- Seals a motor's power connector against coolant jets and cutting oil.
- Datum: the connector's axis.
- Connector: flat flange, 41.3 mm square, with a round body of 29 mm that passes through; four M3 screws on a 31.8 mm square.
- Seat: a milled aluminium pad, 43 mm square, its middle 1 mm nearer the motor's front than the connector's axis. Centred on that axis is an opening of 35.5 x 33 mm, the 33 mm along the motor. The corners of the opening are filled by the screws' bosses, 3 mm in radius.
- The screws pull the flange down by hand-tool torque; the flange must not bow.
- Frame temperature up to 105 °C, for short times.
- 20,000 a year.

Between the outside and the opening, the sealing land is at least (41.3 - 35.5) / 2 = 2.9 mm wide under the flange. Between a screw's hole and the opening only 1.3 mm is left, but there the screw presses hardest. That is enough for a flat gasket, and both faces are flat, so a moulded profile would gain nothing.

I cut it from 1 mm nitrile sheet, which withstands cutting oil. Squeezed to 0.8 mm, a fifth of its thickness, it fills the marks of milling without needing a force that bows the flange between its screws.

The outline is 43 mm square with 4 mm corners, as large as the pad, so the edge shows all round the flange and a misplaced gasket is seen at once. Toward the motor's rear the pad ends 20.5 mm from the axis, so the gasket stands 1 mm over it there. That does no harm: the land on that side is still 20.5 - 33 / 2 = 4 mm. The centre hole is 30 mm, 0.5 mm clear of the body, which centres the gasket during assembly. Four 3.4 mm holes pass the screws.

A steel-rule die cuts outline and holes in one stroke and costs little.

CAD program (build123d, mm):

```python
"""Power gasket."""

from build123d import *

GASKET = 1
CLEARANCE = {3: 3.4, 4: 4.5, 5: 5.5, 6: 6.6}  # ISO 273 medium
POWER = dict(flange=41.3, holes=31.8, thread=34.9, nose=33, bore=30.4, back=29, gasket=43, pin=3.6, ring=(6.6, 8))


def square_of(pitch):
    return [(x * pitch / 2, y * pitch / 2) for x, y in ((1, 1), (-1, 1), (-1, -1), (1, -1))]


size = POWER

with BuildPart() as gasket:
    with BuildSketch():
        RectangleRounded(size["gasket"], size["gasket"], 4)
        Circle(size["back"] / 2 + 0.5, mode=Mode.SUBTRACT)
        with Locations(*square_of(size["holes"])):
            Circle(CLEARANCE[3] / 2, mode=Mode.SUBTRACT)
    extrude(amount=GASKET)

result = gasket.part
```
